A small quadcopter is flown by the picture of a nose camera, whose upward angle the pilot sets by hand. Design the part that holds this camera on the craft's centre plate.

- Datum: plate centre, z = 0 on the plate's far face, nose toward -y. The part sits on the near face, z = -1.5 mm, and extends toward -z.
- Screw points through the plate: (±12.7, -12.7) and (±7.9, -32.2) mm, for 1.2 mm screws.
- Camera: 14 mm wide and high, 8.4 mm deep without its lens, 3.5 g in all, with an M2 thread 3 mm deep in each side on its tilt axis. That axis lies at y = -19, z = -12.5 mm, at mid-depth of the body.
- A cable plug, 5 mm wide, leaves the middle of the camera's back.
- Tilt: set by hand from level to 30° toward -z and no further either way; the camera then stays where it is set.
- The craft falls from 1 m in normal use, down to -10 °C.
- Quantity: 3,000 a year.

PA6 is tough enough for a part that is knocked and clamped, and moulding forms cheeks, feet and stops in one piece. The cheeks have arches and cross holes, so two side slides shape them.

Each cheek is 2 mm thick. An M2 x 4 screw through it enters the camera by 2 mm, short of the thread's end, and squeezes the cheek against the body. The inner faces have 0.6° of draft, which leaves only about 0.03 mm a side at the tilt axis for the screws to close.

Behind the camera stand two posts, 2.4 mm thick. Their upright faces meet its back when level, and their sloped tops meet it at 30°. They are about 11 mm apart, so the cable plug passes between them. Four feet, 2.5 mm thick, take the plate screws, and a tie 3.4 mm wide joins the two halves across the plate.

The part in CadQuery (millimetres):

```python
"""Camera bracket. Two arches on four feet, joined by a tie across the plate; z = 0 is the plate's far face."""

import math
import cadquery as cq

WHEELBASE = 75
ROTOR = WHEELBASE / 2 / math.sqrt(2)
CORNERS = [(1, 1), (1, -1), (-1, 1), (-1, -1)]  # rotors 1 to 4: rear right, front right, rear left, front left
PLATE_T = 1.5
M2_CLEAR = 2.2
DUCT_SCREW_CLEAR = 1.4
LUG_CIRCLE = 19.5
LUG_SPREAD = 62
LUG_ANGLES = (-LUG_SPREAD, 0, LUG_SPREAD)
CAMERA_Y = -19
CAMERA_Z = -12.5
CAMERA_TILT_MAX = 30
CAMERA_W = 14
CAMERA_L = 8.4
CHEEK_T, BRACKET_FOOT_T, BRACKET_FOOT_R = 2, 2.5, 2.3
BRACKET_ROOT, BRACKET_DRAFT, ARCH_Z = -PLATE_T - BRACKET_FOOT_T, 0.6, -9.8
CHEEK = [(-30.2, BRACKET_ROOT), (-23.2, -17.4), (-15.5, -17.4), (-12.8, -12), (-14.5, -6.5), (-17.5, -9.4), (-22.6, ARCH_Z), (-26.2, BRACKET_ROOT)]  # y, height
POST_RIB_X, POST_RIB_H, POST_RIB_T = 11.1, 9, 1.8
TIE_Y, TIE_W = -18, 3.4
POST_X, POST_T = 5.6, 2.4


def polar(radius, angle):
    return radius * math.cos(math.radians(angle)), radius * math.sin(math.radians(angle))


def duct_place(sx, sy):
    """Place of a rotor's duct on the plate's far face. Its three lugs take the plate screws; the middle one points to the plate's centre."""
    return cq.Location((sx * ROTOR, sy * ROTOR, 0), (0, 0, 1), math.degrees(math.atan2(-sy, -sx)))


LUGS = [(duct_place(*corner) * cq.Location((*polar(LUG_CIRCLE, a), 0))).toTuple()[0][:2] for corner in CORNERS for a in LUG_ANGLES]
BRACKET_LUGS = [(x, y) for x, y in LUGS if y < -WHEELBASE / 8]

front, rear = sorted((lug for lug in BRACKET_LUGS if lug[0] > 0), key=lambda lug: lug[1])
back, outer, lean = CAMERA_Y + CAMERA_L / 2, CAMERA_W / 2 + CHEEK_T, math.tan(math.radians(BRACKET_DRAFT))


def drafted(x, z):
    """Room outward of a drafted face that passes through x at height z."""
    top, bottom = 0, -20
    return (
        cq.Workplane("XZ")
        .polyline([(x - (top - z) * lean, top), (x - (bottom - z) * lean, bottom), (outer + 1, bottom), (outer + 1, top)])
        .close()
        .extrude(40)
    )


cheek = (
    cq.Workplane("YZ", origin=(outer - 2 * CHEEK_T, 0, 0))
    .polyline(CHEEK)
    .close()
    .extrude(2 * CHEEK_T)
    .edges("|X")
    .edges("<Z")
    .fillet(3)
    .edges("|X")
    .filter(lambda e: CAMERA_Z + 1 < e.Center().z < CAMERA_Z + 4)
    .fillet(1.5)
    .intersect(drafted(CAMERA_W / 2, ARCH_Z))  # toward the camera
)

# the camera's back meets the post's upright face when level, and its slope at full tilt
crest = CAMERA_Z + CAMERA_L / 2 * math.tan(math.radians(CAMERA_TILT_MAX / 2))
slope = [(back + run, crest - run / math.tan(math.radians(CAMERA_TILT_MAX))) for run in ((BRACKET_ROOT - crest) * lean, POST_T - 1)]
tip = slope[1][1]
post = (
    cq.Workplane("YZ")
    .polyline([(back, BRACKET_ROOT), *slope, (back + POST_T - (BRACKET_ROOT - tip) * lean, tip), (back + POST_T, BRACKET_ROOT)])
    .close()
    .extrude(outer)
    .intersect(drafted(POST_X, BRACKET_ROOT))
)
rib = (
    cq.Workplane("XZ", origin=(0, back + POST_T / 2, 0))
    .polyline([(outer, BRACKET_ROOT), (outer, BRACKET_ROOT - POST_RIB_H), (POST_RIB_X, BRACKET_ROOT)])
    .close()
    .extrude(POST_RIB_T / 2, both=True)
)

# feet and tie
root = cq.Workplane("XY", origin=(0, 0, BRACKET_ROOT))
feet = root.pushPoints([front, rear]).circle(BRACKET_FOOT_R).extrude(BRACKET_FOOT_T)
cheek_foot = (
    root.center(outer - CHEEK_T - 0.3, front[1])
    .rect(CHEEK_T + 0.3, CHEEK[-1][0] - front[1], centered=False)
    .extrude(BRACKET_FOOT_T)
)
post_foot = (
    root.center(POST_X, TIE_Y + TIE_W / 2)
    .rect(POST_RIB_X - POST_X, back + POST_T - TIE_Y - TIE_W / 2, centered=False)
    .extrude(BRACKET_FOOT_T)
)
tie = root.center(0, TIE_Y - TIE_W / 2).rect(CAMERA_W / 2, TIE_W, centered=False).extrude(BRACKET_FOOT_T)
bend = (CAMERA_W / 2, TIE_Y)
arm = (
    cq.Workplane(
        cq.Plane(
            origin=((rear[0] + bend[0]) / 2, (rear[1] + bend[1]) / 2, BRACKET_ROOT),
            xDir=(rear[0] - bend[0], rear[1] - bend[1], 0),
            normal=(0, 0, 1),
        )
    )
    .slot2D(math.dist(rear, bend) + TIE_W, TIE_W)
    .extrude(BRACKET_FOOT_T)
)

screws = root.pushPoints([front, rear]).circle(DUCT_SCREW_CLEAR / 2 + 0.05).extrude(BRACKET_FOOT_T)
camera_screw = cq.Workplane("YZ").center(CAMERA_Y, CAMERA_Z).circle(M2_CLEAR / 2).extrude(outer + 1)

bracket = (
    cheek.union(post)
    .union(rib)
    .union(feet)
    .union(cheek_foot)
    .union(arm)
    .union(post_foot)
    .union(tie)
    .cut(screws)
    .cut(camera_screw)
    .mirror("YZ", union=True)
)

result = bracket
```
